Design a clamp strip that holds one long edge of a window or roof pane on its sponge seal. Each chamber takes four, so we need 400 a year.

Take the line of studs on the steel frame as datum. Five M5 studs, 250 mm apart, stand 18.1 mm above the frame and take dome nuts. Along the bottom of the window and the back of the roof, the frame's edge is 11 mm outside that line. Where window and roof meet, the frame has no edge but folds 14 mm outside the line. The pane's edge is 7 mm inside it, and clear view starts at 27 mm. With the sponge squeezed correctly, from 4 to 2.8 mm, the pane's upper face lies 12.3 mm above the frame. The fitter has no gauge, so the strip itself must stop the squeeze there.

The sponge pushes back with an estimated 0.7 N per mm of length, still to be tested. The pressure must stay even between the studs. Strips along the short edges leave 1,086 mm between them. The outside is wiped daily with mild disinfectant.

The strip must press evenly between nuts 250 mm apart and stop the squeeze by itself. An angle section does the first. Spacer sleeves on the studs, supplied with it, do the second.

Its web stands on the frame and holds the flange's outer side 12.3 mm up. Alone, that does not stop the squeeze. The nuts pull 9.5 mm inside the web, so without sleeves the web lands first and the flange then tips on down onto the pane. A nut tightened to 2 N m pulls with about 2,000 N. Of this, 2,000 x 9.5/26.5 = 720 N then reaches the pane, where the sponge should get only 0.7 x 250 = 175 N.

So each stud carries a stainless spacer sleeve under the flange, 5.3 mm in bore, 10 mm across and 12.3 mm long. It clears the pane's edge by 2 mm. Five are bought with each strip, 2,000 a year, and the fitter slides them onto the studs before the strip goes on. The fitter then tightens until the flange lands on the sleeves, and the sponge is at 2.8 mm. Any further pull of the nuts goes through the sleeves into the frame.

The web also stiffens the strip. A flat bar 28 x 1.52 mm would bow 0.7 x 250⁴/(384 x 210,000 x 8.2) = 4 mm between nuts, more than the whole 1.2 mm of squeeze.

The flange is 28 mm wide. It starts flush with the frame's edge, or 3 mm short of the fold, and covers 10 mm of the pane, 10 mm short of the clear view. At 1,066 mm long, the strip leaves 10 mm at each end. The 6 mm holes give the M5 studs some play and lie clear of the bend.

Steel DC01, 1.52 mm thick, is laser-cut, folded once and powder-coated against the daily wiping. That needs no special tooling for 400 a year.

CAD program (CadQuery, mm):

```python
"""Long strip."""

import cadquery as cq

COVER_T = 1.52
M5_CLEAR = 6
WINDOW_T = 9.5
SPONGE_GAP = 2.8
STRIP_W, STRIP_STUD, PANE_TOP = 28, 11, SPONGE_GAP + WINDOW_T
LONG_STRIP = (1066, 5, 250)


def make_strip(length, count, pitch):
    top = PANE_TOP + COVER_T
    front, back = STRIP_W - STRIP_STUD, -STRIP_STUD
    return (
        cq.Workplane("YZ")
        .polyline([
            (front, top),
            (back, top),
            (back, 0),
            (back + COVER_T, 0),
            (back + COVER_T, PANE_TOP),
            (front, PANE_TOP),
        ])
        .close()
        .extrude(length / 2, both=True)
        # the bend: inside radius is one thickness
        .edges(">Z and <Y")
        .fillet(2 * COVER_T)
        .edges(cq.selectors.NearestToPointSelector((0, back + COVER_T, PANE_TOP)))
        .fillet(COVER_T)
        .faces(">Z")
        .workplane(origin=(0, 0, 0))
        .rarray(pitch, 1, count, 1)
        # a bought sleeve on each stud, PANE_TOP long, stops the flange
        .hole(M5_CLEAR)
    )


result = make_strip(*LONG_STRIP)
```
